A small toy motor runs at 3,400 rpm with 0.7 mN m, and stalls at 4 mN m. This part takes its torque to the first gear at a ratio of 4:1. The motor's knurled 2 mm shaft stands 9 mm out of its front face, which is the datum. The greased nylon gear has 32 teeth of module 0.5 with a profile shift of −0.4; it lies from 7.4 to 9.6 mm ahead of the datum, 9.92 mm off the shaft's axis. The motor is fitted last, so whatever is on its shaft has to pass through a 6.25 mm hole and find the mesh unseen. A wall stands 10 mm ahead of the datum. Volume: 100,000 a year.

A 4:1 ratio on 32 teeth needs 8 teeth. Cut without shift, so few teeth are undercut, and only 0.4 mm would be left between their roots and the shaft. A shift of +0.4, the counterpart of the gear's −0.4, leaves 0.6 mm and thickens the roots. At stall they carry only 4 / 2 = 2 N.

The bore is 1.96 mm, a press fit on the knurled shaft over 5.1 mm. It is blind: the shaft's tip meets its floor, which places the teeth without a gauge, 0.4 mm short of the wall.

The teeth are 3 mm wide against the gear's 2.2 mm, so the gear can drift toward the motor without losing contact. They are 5.25 mm across the tips and pass the hole. A cone at the front, 63° to the axis, takes 0.5 mm off the tips and eases them in. But they reach 1 mm into the gear's teeth, so flat ends can still meet: the motor has to run slowly while it is pushed in lightly, until the teeth drop into mesh. Behind them a 4.6 mm hub supports the press fit.

The part is moulded in acetal, which runs well on greased nylon.

CAD program (CadQuery, mm):

```python
"""Pinion. Pressed on until the shaft's tip meets the floor of its bore. Its teeth are coned in front, to ease them into mesh.

The shaft's axis is y. The motor's front face, the datum, lies at y = -16, and ahead of it is toward -y.
"""

import math
import cadquery as cq

PIN_DRAFT = 0.6
LEAD_IN = 0.5
MOTOR_FACE_Y = -16
MOTOR_SHAFT_L = 9
MODULE = 0.5
SHIFT = 0.4
BACKLASH = 0.1
STAGES = [(8, 32), (10, 36), (10, 36)]
GEAR_Y = (-25.6, -23, -20.3)
PIN_D = 2
PINION_W = 3
PINION_HUB_D = 4.6
PINION_L = 6


def polar(radius, angle):
    return radius * math.cos(math.radians(angle)), radius * math.sin(math.radians(angle))


def gear(sheet, teeth, shift):
    """An involute spur outline with a tooth on +x."""
    pitch, pressure = MODULE * teeth / 2, math.radians(20)
    base, root, tip = pitch * math.cos(pressure), pitch - MODULE * (1.25 - shift), pitch + MODULE * min(1 + shift, 1.25)

    def half(r):
        roll = math.acos(min(base / r, 1))
        return math.degrees((math.pi / 2 + 2 * shift * math.tan(pressure) - BACKLASH / MODULE / 2) / teeth + math.tan(pressure) - pressure - math.tan(roll) + roll)

    radii = [base + (tip - base) * f for f in (0, 0.2, 0.55, 1)]
    outline = sheet.moveTo(*polar(base, -half(base)))
    for k in range(teeth):
        a, b = k * 360 / teeth, (k + 1) * 360 / teeth
        outline = (
            outline
            .spline([polar(r, a - half(r)) for r in radii[1:]], includeCurrent=True)
            .lineTo(*polar(tip, a + half(tip)))
            .spline([polar(r, a + half(r)) for r in reversed(radii[:-1])], includeCurrent=True)
            .lineTo(*polar(root, a + half(base)))
            .lineTo(*polar(root, b - half(base)))
            .lineTo(*polar(base, b - half(base)))
        )
    return outline.close()


teeth = STAGES[0][0]
front, back, bore, tip = GEAR_Y[0], GEAR_Y[0] + PINION_L, PIN_D - 0.04, MODULE * (teeth / 2 + 1.25)
shoulder = front + PINION_W
hub_end_r = PINION_HUB_D / 2 - (back - shoulder) * math.tan(math.radians(PIN_DRAFT))

cone = (
    cq.Workplane("XY")
    .polyline([(tip - LEAD_IN, front), (tip + LEAD_IN, front), (tip + LEAD_IN, front + LEAD_IN)])
    .close()
    .revolve(360, (0, 0), (0, 1))
    .rotate((0, 0, 0), (0, 1, 0), 180 / teeth)
)
hub = (
    cq.Workplane("XY")
    .polyline([(0, shoulder), (PINION_HUB_D / 2, shoulder), (hub_end_r, back), (0, back)])
    .close()
    .revolve(360, (0, 0), (0, 1))
)

pinion = gear(cq.Workplane("XZ", origin=(0, front, 0)), teeth, SHIFT).extrude(-PINION_W).cut(cone).union(hub)

result = (
    pinion
    .faces(">Y").workplane(origin=(0, back, 0))
    .hole(bore, back - (MOTOR_FACE_Y - MOTOR_SHAFT_L))
    .faces(">Y").edges(cq.selectors.RadiusNthSelector(0))
    .chamfer(0.3)
)
```
